Background: a transparent ornamental robot fish, trimmed to the weight of water, needs a fin along its back. The fin does no work. It must look right and survive being grabbed.

- It stands upright on a flat roof that runs from y = 3 to y = 60 mm, y aft.
- Five lugs on the roof receive it, centred at y = 10, 19, 28, 37 and 46. Each is 6 mm long and 2.4 high, and they stand on alternate sides of a 0.5 mm gap.
- The hatch of the tank leaves 40 mm above the roof.
- Weight this high makes the fish less steady, so keep it under 0.2 g in water.
- It lives in fresh water at 20 to 28 °C, and must be see-through like the body.
- 20,000 are needed a year.

The 0.5 mm gap sets the thickness, and a hand closing on the fin asks for something that bends. Soft clear PVC film does both. A flat outline with no holes is a single stroke of a cutting die, with no moulding tool to pay for.

The base runs from y = 4.5 to 52, past all five lugs, so each has film to be bonded to. The front edge sweeps up to 27.8 mm above the roof, well inside the 40 mm. The rear edge is cut in three shallow hollows, for looks.

The area is about 950 mm², so the volume is 0.5 cm³. At about 1.25 g/cm³ that weighs little over 0.1 g in water.

The model, in build123d:

```python
"""Dorsal fin, drawn lying flat: x is the fish's y, and y is height, with the roof at y = 28."""

from build123d import *

TOP_Z = 28
DORSAL_T = 0.5
DORSAL_FRONT = [(4.5, TOP_Z), (12.4, 39.7), (30, 55.8)]
DORSAL_SCALLOPS = [((36, 54), (44, 55.5)), ((47.5, 51.5), (53.5, 51)), ((50, 40), (52, TOP_Z))]  # rear edge, from the peak down to the roof: a point in each hollow, then its end

with BuildPart() as fin:
    with BuildSketch():
        with BuildLine():
            Spline(*DORSAL_FRONT)
            start = DORSAL_FRONT[-1]
            for hollow, point in DORSAL_SCALLOPS:
                ThreePointArc(start, hollow, point)
                start = point
            Line(start, DORSAL_FRONT[0])
        make_face()
    extrude(amount=DORSAL_T)

result = fin.part
```
